Inside a round instrument housing, one part has to hold the main board down, carry the display and keep field wires off the circuit. Zero is the plane the display sits on, at the housing's axis; x points away from the cable glands.

- Housing: 86.7 mm clear across.
- Board: front face at -26 mm, on M3 pillars at (-8, ±33) and (34, 0).
- Terminals: four along x = -9, out to y = ±21, tops at -4.3 mm, wires from the -x side, screws reached from the front.
- Terminal lid: 0.8 mm sheet, holes of 3.3 mm at (17.5, ±17).
- Display: 82 mm across, with four notches in its edge at 45 degrees to x, floors at +15.8 mm. It must fit at any quarter turn and pull off by hand.
- Display cable: 3.6 mm thick, comes up at (21, 0) with a plug that needs 9 x 17 mm, and needs strain relief at (26, -12.5).

Range -30 to 50 °C outside. 3,000 a year.

One polycarbonate moulding does all three jobs. A deck 86 mm across and 2.5 mm thick stands on three hollow legs that clamp the board at its pillars. A skirt 5 mm deep stiffens the rim.

A hatch opens the deck over the terminals. Round it a 2 mm fence goes down to 0.3 mm above the board, open only toward the glands, to keep field wires off the board's other plugs.

Four hooks at 45 degrees take the display at any quarter turn. They are about 1.5 mm thick and bend 1.3 mm over 16.9 mm: 1.5 x 1.5 x 1.3 / 16.9² = 1% strain, which polycarbonate stands repeatedly. The barbs have 45 degree undersides, so a pull releases them. Openings through the deck below the barbs let a plain two-part mould form them.

The cable's slot is 9 x 17 mm with a rounded lip. Beside it a 3.5 mm bridge takes a tie, in a seat sunk 1 mm. The lid gets a screw boss and a peg.

CAD program (FreeCAD, mm):

```python
"""Carrier. Three hollow legs clamp the main board, and a fence down to it walls the terminals in. Four hooks take the display in steps of 90 degrees."""

import FreeCAD as App
import Part
from FreeCAD import Vector
from math import radians, sqrt, tan

POSTS = [Vector(-8, -33, 0), Vector(-8, 33, 0), Vector(34, 0, 0)]
PLASTIC = 2
MAIN_Z = 9
DECK_Z = 35
DECK_R = 43
DECK_T = 2.5
LEG_D = 13.5
LEG_HOLE = 3.4
LEG_L = DECK_Z - MAIN_Z
HATCH_R, HATCH_X, HATCH_W, FENCE_OFF, FENCE_END, SKIRT_T, SKIRT_H = 36, 12.5, 50, 1, -21, 1.6, 5
LID_SCREW = Vector(17.5, 17, 0)
LID_PEG = Vector(17.5, -17, 0)
HOOK_W = 8
HOOK_WINDOW_R = 37.5
HOOK_ANGLES = (45, 135, 225, 315)
BARB_R, BARB_Z, HOOK_H = 39.7, 16.85, 18.7
DISPLAY_PLUG = Vector(21, 0, 0)
CASE_R = 41
CASE_H = 17
DECK_SLOT = (9, 17, 2)
DECK_SLOT_ROUND = 0.6
TIE = Vector(26, -12.5, 0)
TIE_BRIDGE = 3.5
TIE_SLOT = (1.6, 3.2, 0.5)
TIE_SEAT, TIE_SUNK = (9.5, 16, 2), 1  # keeps the tie's head clear of the display


def profile(*points):
    """A closed outline of (radius, height) points in the XZ plane."""
    corners = [Vector(x, 0, z) for x, z in points]
    return Part.Face(Part.makePolygon(corners + corners[:1]))


def outline(z, *corners):
    """A closed wire at height z through right-angled (x, y, radius) corners."""
    points = [Vector(x, y, z) for x, y, _ in corners]
    bends = []
    for i, point in enumerate(points):
        radius = corners[i][2]
        before = (points[i - 1] - point).normalize() * radius
        after = (points[(i + 1) % len(points)] - point).normalize() * radius
        bends.append((point + before, point + (before + after) * (1 - sqrt(0.5)), point + after))
    edges = []
    for i, (start, middle, end) in enumerate(bends):
        edges.append(Part.LineSegment(bends[i - 1][2], start).toShape())
        if corners[i][2] > 0:
            edges.append(Part.Arc(start, middle, end).toShape())
    return Part.Wire(edges)


def rounded(centre, width, height, radius):
    """A rectangle with round corners."""
    x, y = width / 2, height / 2
    return outline(centre.z, *[(centre.x + i * x, centre.y + j * y, radius) for i, j in ((-1, -1), (1, -1), (1, 1), (-1, 1))])


def fence_outline(z, inset):
    """The fence's section, open at FENCE_END and inset on all sides."""
    end = FENCE_END + inset
    outer, inner = FENCE_OFF + PLASTIC - inset, FENCE_OFF + inset
    x1, y1, r1 = HATCH_X + outer, HATCH_W / 2 + outer, 3 + outer
    x2, y2, r2 = HATCH_X + inner, HATCH_W / 2 + inner, 3 + inner
    return outline(z, (end, -y1, 0), (x1, -y1, r1), (x1, y1, r1), (end, y1, 0),
                   (end, y2, 0), (x2, y2, r2), (x2, -y2, r2), (end, -y2, 0))


def segment(radius, x, width):
    """The middle of a disc, as wide as width and left of x."""
    disc = Part.makeCylinder(radius, DECK_T, Vector(0, 0, -DECK_T))
    body = disc.common(Part.makeBox(2 * radius, width, DECK_T, Vector(x - 2 * radius, -width / 2, -DECK_T)))
    return body.makeFillet(3, [e for e in body.Edges if e.BoundBox.ZLength > DECK_T / 2])


def drafted(d, length, angle):
    """A round that is d across at z = 0 and widens downward."""
    return Part.makeCone(d / 2 + length * tan(radians(angle)), d / 2, length, Vector(0, 0, -length))


def hook_strip(*points):
    """A radial section, as wide as a snap hook and drafted on both flanks."""
    low, high = -DECK_T, 2 * CASE_H - DECK_T
    wide = HOOK_W / 2
    narrow = wide - 2 * CASE_H * tan(radians(1))
    flanks = Part.Face(Part.makePolygon([Vector(0, -wide, low), Vector(0, wide, low), Vector(0, narrow, high),
                                         Vector(0, -narrow, high), Vector(0, -wide, low)]))
    strip = profile(*points).translated(Vector(0, -HOOK_W, 0)).extrude(Vector(0, 2 * HOOK_W, 0))
    strip = strip.common(flanks.extrude(Vector(1.5 * DECK_R, 0, 0)))
    return [strip.rotated(Vector(0, 0, 0), Vector(0, 0, 1), angle) for angle in HOOK_ANGLES]


def hook_windows():
    """The room under each barb, open through the deck. The barb's underside is a ramp of 45 degrees, so the display pulls off."""
    return hook_strip((HOOK_WINDOW_R, -DECK_T), (CASE_R + 0.3, -DECK_T), (CASE_R, BARB_Z - CASE_R + BARB_R), (BARB_R, BARB_Z), (HOOK_WINDOW_R + 1, BARB_Z))


carrier = drafted(2 * DECK_R, DECK_T, 1)
legs = [drafted(LEG_D, LEG_L, -1).translated(post) for post in POSTS]
fence_h = LEG_L - DECK_T - 0.3
fence = Part.makeLoft([fence_outline(-DECK_T, 0), fence_outline(-DECK_T - fence_h, fence_h * tan(radians(0.55)))], True, True)
carrier = carrier.multiFuse(legs + [fence]).removeSplitter()

# where the legs and the fence meet the deck's underside, without the deck's rim
roots = [e for e in carrier.Edges if abs(e.CenterOfMass.z + DECK_T) < 0.01 and e.Length < 4 * DECK_R]
carrier = carrier.makeFillet(0.5, roots)

skirt = profile((DECK_R - SKIRT_T, -DECK_T), (DECK_R, -DECK_T), (DECK_R - 0.1, -DECK_T - SKIRT_H),
                (DECK_R - SKIRT_T + 0.1, -DECK_T - SKIRT_H)).revolve(Vector(0, 0, 0), Vector(0, 0, 1), 360)
carrier = carrier.fuse(skirt).removeSplitter()  # stiffens the rim under the hooks

for post in POSTS:
    carrier = carrier.cut(drafted(LEG_D - 2 * PLASTIC, LEG_L - PLASTIC, -1).translated(post))
    carrier = carrier.cut(Part.makeCylinder(LEG_HOLE / 2, LEG_L, post - Vector(0, 0, LEG_L)))

carrier = carrier.fuse(drafted(6.4, 10, -1).translated(LID_SCREW)).removeSplitter()
carrier = carrier.cut(Part.makeCylinder(1.2, LEG_L, LID_SCREW - Vector(0, 0, LEG_L)))
carrier = carrier.fuse(Part.makeCylinder(1.5, 2, LID_PEG))

hooks = hook_strip((BARB_R, 0), (DECK_R - 0.2, 0), (DECK_R - 0.7, HOOK_H), (DECK_R - 1.2, HOOK_H), (BARB_R, BARB_Z + 0.3))
carrier = carrier.multiFuse(hooks).removeSplitter()
carrier = carrier.cut(hook_windows())

width, height, radius = TIE_SEAT
seat = Part.makeLoft([rounded(TIE, width, height, radius),
                      rounded(TIE - Vector(0, 0, TIE_SUNK), width - 2 * TIE_SUNK, height - 2 * TIE_SUNK, radius - TIE_SUNK)], True, True)
carrier = carrier.cut(seat)

carrier = carrier.cut(segment(HATCH_R, HATCH_X, HATCH_W))
for side in (-1, 1):
    centre = TIE + Vector(side * (TIE_BRIDGE + TIE_SLOT[0]) / 2, 0, 0)
    carrier = carrier.cut(Part.Face(rounded(centre, *TIE_SLOT)).extrude(Vector(0, 0, -DECK_T)))

slot = Part.Face(rounded(DISPLAY_PLUG, *DECK_SLOT)).extrude(Vector(0, 0, -DECK_T))  # passes the display's plug
carrier = carrier.cut(slot)
rim = []
for e in carrier.Edges:
    middle = e.valueAt((e.FirstParameter + e.LastParameter) / 2)
    if middle.z > -TIE_SUNK - 0.1 and slot.isInside(middle, 0.0001, True):
        rim.append(e)
carrier = carrier.makeFillet(DECK_SLOT_ROUND, rim)

result = carrier
Part.show(result)
```
